We need 4,000 a year of the top, front and rear of a floor effects unit, shielding its electronics. Coordinates are x rearward and y across from the centre, z from the floor; the top face is at z 50.5. It closes over a tray 140 deep and 257 mm wide, with 3 mm side bends and inner base at z 5, screwed from below at (±65.5, 0/±114). It passes and retains 28 x 24 mm foot pads at (-50, 0/±75), 3 mm lamps at (-7, 0/±75) and M7 bushes at x 18, y -90/-25/7.5/40/72.5 and x 44, y -41.25/-8.75/23.75/56.25/88.75. M3 points carry 400 N at (-53, ±25/±50/±100) and (-35, ±37.5), and boards at (5, 0/±84) and (55, 84). Rear (y, z): 11.1 mm jacks (±11/±33, 19.9), 21.8 mm XLR (-72, 24.4), its 2.9 mm screws (-81.9, 14.5) and (-62.1, 34.3), 9 x 11 mm socket (74, 17.4), sliders sweeping 9 x 4 mm (-51/55, 16.4).

The shell must bridge a foot load, shield and locate almost everything, so it is one U of 1.5 mm DC01 steel, laser cut, folded and powder coated. No die is needed at this number.

- Each skirt turns in by a 12 mm flange, which takes three clinch nuts. Their 4.2 mm holes end 1.4 mm from the bend, so they are drilled after folding, when they can no longer be pulled oval.
- The pad windows are 29 x 25 mm: 0.5 mm of play round the pad, with an edge left to stop a wider step below. They stay 3 mm clear of the front bend.
- Clinched standoffs in 5.4 mm holes give the M3 points without screw heads on top.
- Notches 5 mm wide and 3.8 mm high at the flange corners clear the tray's side bends.
- Rear openings leave 0.3 to 0.5 mm round each socket and slider, for the coat and soldering tolerance.

The model, in CadQuery:

```python
"""Top shell. Top, front and rear, with a flange for three clinch nuts turned in under each skirt."""

import cadquery as cq

DEPTH, HEIGHT, SHEET = 144, 47, 1.5
WIDTH = 260
TOP_R, BEND_R = 3, 1.5  # inside radii
SEAM = 0.5
NOTCH_W, NOTCH_H = 5, 3.8  # the skirt's corners end above the flange's bend
FLANGE = 12
FOOT_H = 3.5
CASE_SCREWS = [(x, y) for x in (-65.5, 65.5) for y in (-114, 0, 114)]
NUT_HOLE = 4.2
TOP = FOOT_H + HEIGHT
CEILING, REAR = TOP - SHEET, DEPTH / 2 - SHEET
FRONT_ROW, REAR_ROW, KNOB_PITCH, KNOB_START = 18, 44, 32.5, -90
KNOBS = [(FRONT_ROW, KNOB_START + KNOB_PITCH * k) for k in (0, 2, 3, 4, 5)]
KNOBS += [(REAR_ROW, KNOB_START + KNOB_PITCH * (k + 1.5)) for k in range(5)]
POT_HOLE = 7.7
PAD_X = -50
PAD_PITCH = 75
PAD_L = 28
PAD_W = 24
PAD_R = 3.5
STANDOFF_D = 5.4
STANDOFF_L = 12
SPACER_L = 25
PAD_YS = (-PAD_PITCH, 0, PAD_PITCH)
HOLDER_SCREWS = [(-3, y + side) for y in PAD_YS for side in (-25, 25)] + [(15, y) for y in (-PAD_PITCH / 2, PAD_PITCH / 2)]
DECK = TOP - STANDOFF_L  # height of the standoffs' lower ends
WINDOW = (PAD_L + 2 * SEAM, PAD_W + 2 * SEAM, PAD_R + SEAM)
PCB = 1.6
SPACERS = [(5, y) for y in (-84, 0, 84)] + [(55, 84)]  # the last carries the power socket's corner
STANDOFFS = [(PAD_X + x, y) for x, y in HOLDER_SCREWS] + SPACERS
LEDS = [(-7, y) for y in PAD_YS]
LED_HOLE = 3.6
CONTROL_Z = DECK - PCB
MAIN_TOP = CONTROL_Z - SPACER_L
JACK_YS = (-33, -11, 11, 33)
JACK_Z = 8
JACK_HOLE = 11.8
XLR_Y, XLR_Z, XLR_HOLE, XLR_FIXING, XLR_FIXING_HOLE = -72, 12.5, 22.4, 9.9, 3.4
DC_Y = 74
DC_W = 9
DC_H = 11
DC_PLAY = 0.4
DC_WINDOW = (DC_W + 2 * DC_PLAY, DC_H + 2 * DC_PLAY, 0.5)
SLIDE_YS = (-51, 55)
SLIDE_Z = 4.5
SLIDE_SLOT = (10, 5, 1)
XLR_SCREWS = [(XLR_Y + s * XLR_FIXING, MAIN_TOP + XLR_Z + s * XLR_FIXING) for s in (-1, 1)]
TOP_HOLES = {POT_HOLE: KNOBS, STANDOFF_D: STANDOFFS, LED_HOLE: LEDS}
REAR_HOLES = {JACK_HOLE: [(y, MAIN_TOP + JACK_Z) for y in JACK_YS], XLR_HOLE: [(XLR_Y, MAIN_TOP + XLR_Z)],
              XLR_FIXING_HOLE: XLR_SCREWS}
REAR_WINDOWS = {SLIDE_SLOT: [(y, MAIN_TOP + SLIDE_Z) for y in SLIDE_YS], DC_WINDOW: [(DC_Y, MAIN_TOP + DC_H / 2)]}
UP = (True, True, False)

flange_plane = cq.Workplane("XY", origin=(0, 0, FOOT_H + SHEET))
top_plane = cq.Workplane("XY", origin=(0, 0, CEILING))
rear_plane = cq.Workplane("YZ", origin=(REAR, 0, 0))

shell = (
    flange_plane.box(DEPTH, WIDTH, HEIGHT - SHEET, centered=UP)
    .edges("|Y").edges(">Z").fillet(TOP_R + SHEET)
    .edges("|Y").edges("<Z").fillet(BEND_R + SHEET)
    .faces("<Y or >Y").shell(-SHEET)
)
shell = shell.cut(cq.Workplane("XY").box(DEPTH - 2 * FLANGE, WIDTH, HEIGHT))
shell = shell.cut(
    flange_plane.pushPoints([(0, -WIDTH / 2), (0, WIDTH / 2)]).box(DEPTH, 2 * NOTCH_W, NOTCH_H, centered=UP)
)

# openings in the top
for d, places in TOP_HOLES.items():
    shell = shell.cut(top_plane.pushPoints(places).circle(d / 2).extrude(SHEET))
length, width, radius = WINDOW
shell = shell.cut(
    top_plane.pushPoints([(PAD_X, y) for y in PAD_YS]).rect(length, width).extrude(SHEET).edges("|Z").fillet(radius)
)

# openings in the rear
for d, places in REAR_HOLES.items():
    shell = shell.cut(rear_plane.pushPoints(places).circle(d / 2).extrude(SHEET))
for (width, height, radius), places in REAR_WINDOWS.items():
    shell = shell.cut(rear_plane.pushPoints(places).rect(width, height).extrude(SHEET).edges("|X").fillet(radius))

shell = shell.cut(flange_plane.pushPoints(CASE_SCREWS).circle(NUT_HOLE / 2).extrude(SHEET))

result = shell
```
